Two circuit boards in a small drone stand one above the other on four M3 screws, in a 30.5 mm square. We want a lid for the top of that stack. It rests on 6 mm rubber grommets round the screws and is held by M3 nuts, 5.5 mm across flats.

A round light, 32 mm across, is stuck on its middle with a pad 18 mm square and 2 mm thick. People press the light's switch, so allow 10 N there. The boards below get warm and need some air, and the lid must not short anything that touches it. Some smaller boards have their screws in a 20 mm square, and we would like to be able to mount those too. Please keep it light. 3,000 a year, used indoors.

A flat lid that must insulate suits G10 sheet, 1.5 mm thick, drilled, countersunk and routed in one set-up. It needs no mould.

The body is 26 mm square. Four lugs, 7 mm wide, reach out to the screws; that covers the corners of the nuts and leaves 1.9 mm of wall beside each 3.2 mm hole. A second set of holes in a 20 mm square takes a smaller board, which hangs below the lid in the upper board's place. Nuts on top there would land on the pad's corners and under the light, which is 2 mm above the lid, and even a plain M3 nut is 2.4 mm high. So these holes are countersunk, 6 mm wide, for M3 x 10 countersunk screws put in from above before the light is stuck on. Their heads stand at most 0.4 mm proud. The lid, a 6 mm grommet and a plain nut make 9.9 mm, so the grommet is squeezed by 0.3 mm to fill the nut, which needs thread locker. A board up to 26 mm square passes between the grommets that stay on the outer screws. The model shows only the lid, without the pad or the screws.

Four slots through the middle let air past and save weight. They leave 9.4 mm of width on the centre line. Two are kept short, which leaves 3.4 mm of sheet between them and the countersinks. With 10 N spread over the pad and the nuts 30.5 mm apart, the moment there is 54 N mm. On 3.5 mm3 that is about 15 MPa, which is little for this sheet. At each countersink, the lug's root carries 2.5 N from a nut 7.4 mm away, or 19 N mm. The 2.6 mm of full sheet left beside the countersink has 1.0 mm3, which makes about 19 MPa, still little. The pad covers most of the slots, so the air goes mainly round the lid's open sides.

CAD program (build123d, mm):

```python
"""Stack cover."""

from math import sqrt
from build123d import *

M3_CLEAR = 3.2
STACK_PITCH, SMALL_STACK_PITCH = 30.5, 20  # board stacks: four M3 on 30.5 x 30.5, and on 20 x 20
COVER_T = 1.5
SINK_D = 6  # for countersunk M3 screws, as a nut is too high to go under the light

with BuildSketch() as vents:
    with GridLocations(0, 10, 1, 2):
        Polygon((4, 0), (0, 0.9), (-4, 0), (0, -0.9), align=None)  # short, to clear the countersinks
    with PolarLocations(0, 2):
        Polygon((3, 0), (8.5, -1), (8.5, 1), align=None)
    offset(amount=1.4)
with BuildPart() as cover:
    with BuildSketch() as outline:
        Rectangle(26, 26)
        with PolarLocations(0, 2, 45, 180):
            SlotCenterToCenter(STACK_PITCH * sqrt(2), 7)
        fillet([v for v in outline.vertices() if max(abs(v.X), abs(v.Y)) < 13.1], 4)
        add(vents.sketch, mode=Mode.SUBTRACT)
    extrude(amount=COVER_T)
    with GridLocations(STACK_PITCH, STACK_PITCH, 2, 2):
        Hole(M3_CLEAR / 2, 2 * COVER_T)
    with Locations((0, 0, COVER_T)), GridLocations(SMALL_STACK_PITCH, SMALL_STACK_PITCH, 2, 2):
        CounterSinkHole(M3_CLEAR / 2, SINK_D / 2, counter_sink_angle=90)

result = cover.part
```
